This is the lower half of the core in a drone's port outer wing, split on the spar's centre plane: it supports a thin glass skin under 261 N of lift at 4 g and houses the aileron drives, and four are needed a year. From the 22 mm spar's axis at the inner end, the core runs 929 mm outboard, its chord falls from 373 to 251 mm, its leading edge from 92 to 60 mm ahead and its hinge line from 162 to 110 mm aft, 7.5 mm below the split; the section is 15 % thick with 2 % camber, 3° nose-up. Hinge bushes 12.5 mm across and 28 mm long sit 41, 249, 457, 551, 716 and 881 mm out; 66 × 56 mm servo frames, square to the hinge line, are centred 90 mm aft at 323 mm and 76 mm aft at 623 mm; keys 11.6 × 7.6 × 6.5 mm enter both ends 85 mm aft, and cables run 36 mm aft.

The skin and spar carry the wing's load; the core only has to keep the skin in shape. Rigid foam does that at low mass, and milling makes four a year without a mould. With the split on the spar's centre plane, nearly everything can be cut from one flat face.

The spar lies in half of a 22.2 mm bore. Hollows with at least 6 mm of foam between them save mass and leave 4 mm under the skin. They stay clear of the spar, hinges and servo bays.

The hinge line is 7.5 mm below the split, so each 12.7 mm bush hole lies wholly in this half and no glue line crosses it. The holes are drilled from the rear edge, which stops 1 mm ahead of the hinge line.

The servo openings go right through to the lower skin, for access from below. A channel 11 mm wide and 8 mm deep takes the cables, and a pocket beside each bay holds a loop of spare lead.

CAD program (CadQuery, mm):

```python
"""Left outer wing bottom. X runs aft, y to starboard, z up; the spar's axis at the core's inner end is at (160, -656, 0)."""

from math import atan, ceil, copysign, degrees, radians, sqrt, tan
import cadquery as cq


class Panel:
    """A straight-tapered flying surface along +y: a NACA four-digit section ahead of the hinge line, flat faces behind it."""

    def __init__(self, nose, chord, span, thick, hinge, camber=0, incidence=0, hinge_z=0):
        self.nose = nose  # x of the leading edge at root and tip
        self.chord = chord  # at root and tip
        self.span = span
        self.thick = thick  # this and the next two as shares of the chord
        self.hinge = hinge
        self.camber = camber
        self.incidence = incidence
        self.hinge_z = hinge_z

    def station(self, y):
        """Leading edge and chord at y."""
        return [root + (tip - root) * y / self.span for root, tip in (self.nose, self.chord)]

    def skin(self, y, s):
        """A point of the skin: s squared is its share of the chord, and s is negative on the lower side."""
        nose, chord = self.station(y)
        u = s * s
        half = 5 * self.thick * (0.2969 * abs(s) - 0.126 * u - 0.3516 * u**2 + 0.2843 * u**3 - 0.1015 * u**4)
        mean = 4 * self.camber * u * (1 - u) - u * tan(radians(self.incidence))
        return cq.Vector(nose + chord * u, y, chord * (mean + copysign(half, s)))

    def way(self, y, s):
        """The skin's derivative by s."""
        return (self.skin(y, s + 1e-5) - self.skin(y, s - 1e-5)) * (1 / 2e-5)

    def height(self, x, y):
        """z of the lower skin."""
        nose, chord = self.station(y)
        return self.skin(y, -sqrt((x - nose) / chord)).z

    def hinge_x(self, y):
        nose, chord = self.station(y)
        return nose + self.hinge * chord

    def hinge_place(self, y):
        """On the hinge line, with y along it."""
        sweep = degrees(atan((self.hinge_x(0) - self.hinge_x(self.span)) / self.span))
        return cq.Location((self.hinge_x(y), y, self.hinge_z), (0, 0, 1), sweep)

    def cove(self, y):
        """The s at which a fixed core ends, just ahead of the hinge line."""
        return sqrt(self.hinge - HINGE_GAP / self.station(y)[1])


class Surface:
    """A control surface: the part of a panel behind the hinge line, from y0 to y1."""

    def __init__(self, panel, y0, y1, link_y, ahead=45):
        self.panel = panel
        self.y0 = y0
        self.y1 = y1
        self.link_y = link_y  # where its pushrod lies
        self.ahead = ahead  # its servo's axis, ahead of the hinge line

    def hinges(self):
        return [self.panel.hinge_place(y) for y in (self.y0 + HINGE_FROM_END, (self.y0 + self.y1) / 2, self.y1 - HINGE_FROM_END)]

    def bay_place(self):
        """The middle of its servo cover's outer face, level with the lower skin."""
        middle = self.panel.hinge_place(self.link_y) * cq.Location((-self.ahead - BAY_SERVO_X, -BAY_LINK_Y, 0))
        x, y, _ = position(middle)
        return middle * cq.Location((0, 0, round(self.panel.height(x, y)) - self.panel.hinge_z))


FIT = 0.2  # play of the spar's bore and of the servo openings, on the whole width
OUTER_SPAR = 22
SPAR_X = 160
WING = Panel((45, 100), (460, 250), 1590, 0.15, 0.68, 0.02, 3, -7.5)
HINGE_GAP = 1
HINGE_LEG = 30
HINGE_FROM_END = 45
HINGE_SEAT = 12.7
KEY_POCKET = (12, 12, 8)
WING_KEY_X = 245
END_GAP = 3  # outboard of the outer aileron
MID_RIB_Y = 644
MID_RIB_T = 12
TIP_Y = 1585
AILERON_SPLIT = 1160
FLAP_END = MID_RIB_Y + MID_RIB_T / 2
INNER_AILERON = Surface(WING, FLAP_END + 2, AILERON_SPLIT - 2, 1010)
OUTER_AILERON = Surface(WING, AILERON_SPLIT + 2, TIP_Y - END_GAP, 1310, ahead=42)
WING_LEAD_X = 196
CHANNEL_W = 11
WING_CHANNEL_DEEP = 8
BAY = (66, 56)
BAY_R = 5
BAY_SERVO_X = 9
BAY_LINK_Y = 28.5
BAY_LEAD_Y = -23.5
SLACK_X, SLACK_Y, SLACK_Z = (10, 30), -64, 11.5  # a pocket beside each bay, for the loop of lead on which the servo comes out.
CORE_Y = (MID_RIB_Y + MID_RIB_T, TIP_Y)
SURFACES = (INNER_AILERON, OUTER_AILERON)


def position(place):
    return place.toTuple()[0]


def about(middle, size):
    return middle - size / 2, middle + size / 2


def half_foil(panel, y):
    """The lower half of a foam core's section."""
    steps = [panel.cove(y) * k / 14 for k in range(15)]
    points = [panel.skin(y, -s) for s in steps]
    ways = [panel.way(y, -s) * -steps[1] for s in (steps[0], steps[-1])]
    foot = cq.Vector(points[-1].x, y, 0)
    skin = cq.Edge.makeSpline(points, tangents=ways, parameters=[float(k) for k in range(15)], scale=False)
    return cq.Wire.assembleEdges([skin, cq.Edge.makeLine(points[-1], foot), cq.Edge.makeLine(foot, points[0])])


FOAM_LEFT, FOAM_RIB, CELL, LEAST_CELL = 4, 6, (58, 100), (13, 3)  # under the skin; between hollows


def clear_of(cell, taken):
    """The largest part of a rectangle that keeps one rib away from another; each is two x and two y."""
    (x0, x1), (y0, y1) = cell
    (a0, a1), (b0, b1) = ((low - FOAM_RIB, high + FOAM_RIB) for low, high in taken)
    if a0 >= x1 or a1 <= x0 or b0 >= y1 or b1 <= y0:
        return cell
    parts = (((x0, a0), (y0, y1)), ((a1, x1), (y0, y1)), ((x0, x1), (y0, b0)), ((x0, x1), (b1, y1)))
    return max(parts, key=lambda part: (part[0][1] - part[0][0]) * (part[1][1] - part[1][0]))


def strips(start, end, most):
    """Equal strips from start to end, with a rib between each two."""
    count = max(ceil((end - start) / most), 1)
    pitch = (end - start + FOAM_RIB) / count
    return [(start + k * pitch, start + (k + 1) * pitch - FOAM_RIB) for k in range(count)]


def seats():
    """What is milled into the parting face for keys, leads and servos: place, length in x and y, corner radius, depth."""
    found = [(cq.Location((WING_KEY_X, y, 0)), KEY_POCKET[0], 2 * KEY_POCKET[1], 5, KEY_POCKET[2] / 2) for y in CORE_Y]
    start, end = MID_RIB_Y, TIP_Y + 10
    found.append((cq.Location((WING_LEAD_X, (start + end) / 2, 0)), CHANNEL_W, end - start, 5, WING_CHANNEL_DEEP))
    through = 3.5 - WING.height(SPAR_X, CORE_Y[0])
    for surface in SURFACES:
        bay = surface.bay_place()
        x, _, z = position(bay)
        level = cq.Location((0, 0, -z)) * bay
        reach = x - WING_LEAD_X
        if reach > BAY[0] / 2:  # a branch of the channel
            found.append((level * cq.Location((-reach / 2 - 8, BAY_LEAD_Y, 0)), reach - 8, CHANNEL_W, 5, WING_CHANNEL_DEEP))
        slack = level * cq.Location((sum(SLACK_X) / 2, (SLACK_Y + BAY_LEAD_Y) / 2, 0))
        found.append((slack, SLACK_X[1] - SLACK_X[0], BAY_LEAD_Y - SLACK_Y, 5, -(z + SLACK_Z)))
        found.append((level, BAY[0] + FIT, BAY[1] + FIT, BAY_R, through))
    return [seat for seat in found if seat[-1] > 0]


def hinges():
    return [place for surface in SURFACES for place in surface.hinges()]


def hollows():
    """Lightening pockets, between ribs of foam and clear of spar, seats and hinges; in the form of the seats."""
    taken = []
    for place, length, width, *_ in seats():
        x, y, _ = position(place)
        taken.append((about(x, length), about(y, width)))
    for place in hinges():
        x, y, _ = position(place)
        taken.append(((x - HINGE_LEG, x), about(y, HINGE_SEAT)))
    spar, found = about(SPAR_X, OUTER_SPAR + 2 * FOAM_LEFT), []
    behind = WING_LEAD_X + CHANNEL_W / 2 + FOAM_RIB
    for ys in strips(CORE_Y[0] + FOAM_RIB, CORE_Y[1] - FOAM_RIB, CELL[1]):
        nose, chord = WING.station(ys[1])
        for xs in (*strips(nose + 0.05 * chord, spar[0], CELL[0]), *strips(behind, WING.hinge_x(ys[1]) - 2 * FOAM_RIB, CELL[0])):
            cell = (xs, ys)
            for other in taken:
                cell = clear_of(cell, other)
            if min(high - low for low, high in cell) >= LEAST_CELL[0]:
                deep = int(min(-WING.height(x, y) for x in cell[0] for y in cell[1]) - FOAM_LEFT)
                middle = cq.Location((sum(cell[0]) / 2, sum(cell[1]) / 2, 0))
                found.append((middle, *(high - low for low, high in cell), 5, deep))
    return [hollow for hollow in found if hollow[-1] >= LEAST_CELL[1]]


def core_half():
    half = cq.Workplane(obj=cq.Solid.makeLoft([half_foil(WING, y) for y in CORE_Y], True))
    bore = (
        cq.Workplane("XZ", origin=(SPAR_X, CORE_Y[0], 0))
        .circle((OUTER_SPAR + FIT) / 2)
        .extrude(-(CORE_Y[1] - CORE_Y[0]))
    )
    half = half.cut(bore)
    for place, length, width, radius, deep in seats() + hollows():
        pocket = (
            cq.Workplane(cq.Plane(place))
            .placeSketch(cq.Sketch().rect(length, width).vertices().fillet(radius))
            .extrude(-deep)
        )
        half = half.cut(pocket)
    hole = cq.Workplane("YZ").circle(HINGE_SEAT / 2).extrude(-(HINGE_LEG + 1)).val()
    for place in hinges():
        half = half.cut(cq.Workplane(obj=hole.moved(place)))
    return half


result = core_half().mirror("XZ")
```
